An electric actuator raises a mower's cutting deck. Its upper end needs a short support that sticks inboard from the frame's top rail.

- The rail is a 38 mm round steel tube running along the machine. Its axis is the datum.
- The actuator's centre line is 32 mm inboard and its pin is 65 mm below. Two 5 mm ears, 27 mm apart, hold the pin and are welded under this support.
- The actuator pulls down with up to 4 kN and can hold 13 kN in a shock.
- The engine's cowl rises past, 93 mm inboard of the datum.
- The actuator's eye needs 14 mm above its pin.
- Vibration, rain, grass dust.
- Quantity: 300 a year.

This is a very short cantilever, so stiffness at the joint matters more than length. I use the same 38 × 2 mm S355 tube as the rail: the notched end then wraps the rail across its full width, and the ears get a broad round to weld to.

The tube's top and bottom carry the bending, and past the notch they reach over the rail to 8 mm from its axis. From there to the actuator is only 24 mm. At 13 kN that is 312 N m on a section of 1,935 mm³, or 161 MPa, under half of the steel's yield of 355 MPa. The normal 4 kN gives 50 MPa.

The free end is sawn square 56 mm from the rail's axis. The inner ear's far face is at 50.5 mm, so there are 5.5 mm left for its weld, and 37 mm remain to the cowl. One saw cut and one notch make the part.

The part in FreeCAD (millimetres):

```python
"""Ram arm. The rail's axis is x; the arm runs inboard along z, and y is up."""

import FreeCAD as App
import Part
from FreeCAD import Vector

TUBE_D = 38
TUBE_WALL = 2
TOP_Y = 258
RAM_Y = 226

# The tube stops short of the rail's axis, and is notched there for the rail
short = 8
length = TOP_Y - RAM_Y + 24 - short
start = Vector(0, 0, short)
tube = Part.makeCylinder(TUBE_D / 2, length, start)
bore = Part.makeCylinder(TUBE_D / 2 - TUBE_WALL, length, start)

# Turned from z to x, which leaves the cylinder's seam underneath, clear of the tube
reach = 1.6 * TUBE_D
notch = Part.makeCylinder(TUBE_D / 2, 2 * reach, Vector(0, 0, -reach))
notch.rotate(Vector(0, 0, 0), Vector(0, 1, 0), 90)

result = tube.cut(bore).cut(notch)
Part.show(result)
```
